An underwater vehicle's electronics come out through its stern. Design the lid, which carries the electronics tray and helps to cool it. Datum: the seal face of the hull's neck, on the hull's axis.

- Neck: stainless steel, 152 mm flange, 118 mm bore, twelve M4 threads on a 140 mm circle. A step round the bore, 123.4 mm wide and 1.6 mm deep, holds an O-ring of 2 mm cord.
- Tray: its upright tab lies against the lid 8 mm inside the datum, held by three M4 screws 28 mm above the axis, at the middle and 30 mm to each side. The tray's sheet lies 3 to 6 mm above the axis.
- Below the sheet: a depth sensor, G1/4, fitted from inside, and a vacuum test plug, M10 × 1, from outside.
- 0.5 MPa outside, in fresh and sea water. Part of the converter's 60 W of heat leaves here.
- The vehicle barely floats; save mass.
- 120 a year.

Heat and mass both point to aluminium. In 6061 the lid weighs about 0.6 kg; in steel it would be 1.7 kg and conduct far less. It is anodised all over against sea water and its steel neighbour, and then painted outside.

The flange is 152 mm wide and 7 mm thick, with twelve 4.5 mm holes. Inside it a spigot of 117.9 mm diameter runs 8 mm into the neck. It centres the lid, carries the O-ring at its root and meets the tray's tab. Water presses the lid on to its seat, so the screws need not resist it.

The middle is therefore 15 mm thick. The pressure gives about 1.24 × 0.5 × (60/15)² = 10 MPa there. That depth also takes the tray's three M4 threads as blind holes, with almost 4 mm left to the water.

The G1/4 port is 26 mm below the axis, and the M10 port lies beside it. Spigot and seal face are turned in one chucking.

CAD program (CadQuery, mm):

```python
"""Stern cover. z points aft from the flange, y up. Seal face and ports keep their anodising, and sensor and plug go in with sealant."""

import cadquery as cq

PITCH = {3: 0.5, 4: 0.7, 5: 0.8}
CLEARANCE = {2: 2.4, 3: 3.4, 4: 4.5}
FLANGE_BOLTS = 12
STERN_FLANGE_D = 152
STERN_PCD = 140
STERN_BORE = 118
COVER_T = 7
COVER_SPIGOT = 8
TAB_SCREW_Z = 28
TAB_SCREW_YS = (-30, 0, 30)
TAB_THREAD_DEPTH = 8.5
SENSOR_AT = (0, -26)
SENSOR_THREAD = 13.157
TEST_PLUG_AT = (34, -18)
TEST_PLUG_THREAD = 10


def tapped(size, depth):
    """Room of a blind tapped hole, up from z = 0: the thread at its major diameter, the tap drill and its point."""
    core, drilled = size - PITCH[size], depth + 3 * PITCH[size]
    return (
        cq.Workplane("XZ")
        .polyline([(0, 0), (size / 2, 0), (size / 2, depth), (core / 2, depth), (core / 2, drilled), (0, drilled + 0.18 * core)])
        .close()
        .revolve(360, (0, 0), (0, 1))
    )


seat = STERN_BORE - 0.1
spigot = cq.Workplane("XY").circle(seat / 2).extrude(-COVER_SPIGOT).faces("<Z").edges().chamfer(1)
cover = (
    cq.Workplane("XY")
    .circle(STERN_FLANGE_D / 2)
    .extrude(COVER_T)
    .faces("<Z").edges().chamfer(0.8)
    .faces(">Z").edges().fillet(1.5)
    .union(spigot)
)
cover = (
    cover.faces(">Z").workplane(origin=(0, 0, 0))
    .polarArray(STERN_PCD / 2, 0, 360, FLANGE_BOLTS)
    .hole(CLEARANCE[4])
)
cover = cover.faces(">Z").workplane(origin=(0, 0, 0)).pushPoints([SENSOR_AT]).hole(SENSOR_THREAD)
cover = cover.faces(">Z").workplane(origin=(0, 0, 0)).pushPoints([TEST_PLUG_AT]).hole(TEST_PLUG_THREAD)
for y in TAB_SCREW_YS:
    cover = cover.cut(tapped(4, TAB_THREAD_DEPTH).translate((y, TAB_SCREW_Z, -COVER_SPIGOT)))

result = cover
```
